The rear wheels of a pedestrian-steered machine turn about an upright axis. Limit them to 90 degrees each way.

The fixed member is a steel tube, 108 mm outside, centred on that axis. Heights are from its lower end. A bearing's seat, 95 mm across, runs 23 mm up inside it from there. A round pin of 20 mm turns with the wheels, parallel to the axis and 68 mm from it. It stands directly behind the axis when the wheels are straight, and its top is at +15 mm. The turning parts under the pin's foot reach up to -15 mm. A fixed plate lies across the tube from +40 mm up.

For the worst blow, allow that one rear tyre, 138 mm from the axis, meets a kerb under the full 2.4 kN of drive thrust. That is 4.9 kN at the pin, from either side. Expect mud and stones. One per machine, 150 a year.

At 90 degrees the pin's centre lies level with the steering axis, so its flank is 10 mm ahead of it. A plate whose two rear edges lie 10 mm ahead of the axis therefore stops the pin at exactly full lock on both sides. One profile does both, with nothing to adjust.

I cut it by laser from 9.5 mm S355 and weld it to the tube. It wraps the tube's front half, in a 108.4 mm cut-out that slips over with 0.2 mm all round. Each arm reaches 82 mm out, past the pin's line of contact at 68. The blow lies in the plate's own plane: 4,900 N on an arm 28.7 × 9.5 mm is 18 MPa. Set 4 mm above the tube's end, the plate lies wholly within the pin's height. There the weld runs round the outside of the bearing's seat and can pull it out of round, so the seat is honed to size after welding.

The model, in build123d:

```python
"""Steering stop."""

from functools import cache
from math import atan2, cos, degrees, hypot, radians, sin, tan
from build123d import *

T10 = 9.53
WELD_GAP = 0.4  # by which the cut-out's diameter exceeds the tube's
HEAD_TUBE_D = 108
STOP_PIN_D = 20


def polar(r, angle, about=(0, 0)):
    return (about[0] + r * cos(radians(angle)), about[1] + r * sin(radians(angle)))


def heading(a, b):
    return degrees(atan2(b[1] - a[1], b[0] - a[0]))


def span(a, b):
    return hypot(b[0] - a[0], b[1] - a[1])


def closed(bends):
    """The face inside corners given as (way in, middle, way out), joined by straight lines."""
    edges = []
    for (a, middle, b), (following, _, _) in zip(bends, bends[1:] + bends[:1]):
        if span(a, b) > 1e-6:
            edges.append(Edge.make_three_point_arc(a, middle, b))
        if span(b, following) > 1e-6:
            edges.append(Edge.make_line(b, following))
    face = Face(Wire(edges))
    return face if face.normal_at().Z > 0 else -face


def outline(*corners):
    """A face through corners (x, y) or (x, y, fillet radius)."""
    bends = []
    for k, corner in enumerate(corners):
        at, r = corner[:2], corner[2] if len(corner) > 2 else 0
        back, on = heading(at, corners[k - 1]), heading(at, corners[(k + 1) % len(corners)])
        half = ((on - back + 180) % 360 - 180) / 2
        leg, gap = r / tan(radians(abs(half))), r / sin(radians(abs(half))) - r
        bends.append((polar(leg, back, at), polar(gap, back + half, at), polar(leg, on, at)))
    return closed(bends)


def holes(d, *spots, on=Plane.XY, depth=None):
    with Locations(*[on.location * Pos(*spot) for spot in spots]):
        Hole(d / 2, depth)


@cache
def make_steering_stop():
    """Its two rear edges meet the stop pin at full lock. y is forward from the steering axis; z = 0 is the plate's underside, 4 mm above the tube's lower end."""
    edge, r = STOP_PIN_D / 2, (HEAD_TUBE_D + WELD_GAP) / 2
    with BuildPart() as part:
        extrude(outline((-82, edge, 2), (82, edge, 2), (82, 38, 10), (38, 76, 15), (-38, 76, 15), (-82, 38, 10)), T10)
        holes(2 * r, (0, 0))
    return part.part


result = make_steering_stop()
```
